A robot's tether leaves through an eye on a swinging arm, and this part joins that arm to its pivot rod. The rod's end is 9 in diameter and reaches 4 past the point where the two axes cross; the arm's spigot of 7.95 lies from 8 to 21 beyond the same point, and the axes stand at 69 degrees to each other. The tether pulls with up to 30 N at the eye, 101 from the crossing; gloved hands move the part and must find it quickly in poor light, it gets wet, and ten are made a year.

Gloved hands want something round without edges, so the body is a ball of 24. A neck of 12 runs out to 21 and surrounds the arm's whole spigot.

It is turned from 6061. Both sockets are drilled in a jig, which sets the 69 degrees without a tilting machine. The arm's socket is finished with a flat-ended cutter: at the edge of its floor only 0.55 mm parts it from the rod's socket, and an ordinary drill's point, 2.4 long, would break through. Red anodising makes it easy to find and keeps corrosion off.

The rod's socket is 9.1 wide and starts 4 behind the centre, so the rod is held over 15 mm, up to where the socket leaves the ball. The arm's socket is 8 wide and starts at 7, which leaves 1 mm for surplus glue. Both joints are bonded, as set screws would stick out or loosen.

At the eye 30 N makes 30 x 0.101 = 3 N m about the centre, a small load for sockets of this length.

CAD program (CadQuery, mm):

```python
"""Guide knob. The arm's socket lies along z."""

import cadquery as cq

KNOB_D = 24
ARM_LEAN = 21

flat = cq.Workplane("XY").workplane(offset=0.2 - KNOB_D / 2).rect(KNOB_D, KNOB_D).extrude(-1)
stem = cq.Workplane("XY").circle(12 / 2).extrude(21)
socket = cq.Workplane("XY").workplane(offset=7).circle(8 / 2).extrude(21 - 7)
leaning_bore = (
    cq.Workplane("XY")
    .workplane(offset=-4)
    .circle(9.1 / 2)
    .extrude(KNOB_D)
    .rotate((0, 0, 0), (1, 0, 0), 90 - ARM_LEAN)
)

knob = (
    cq.Workplane("XY")
    .sphere(KNOB_D / 2)
    .cut(flat)
    .union(stem)
    .cut(socket)
    .cut(leaning_bore)
)

result = knob
```
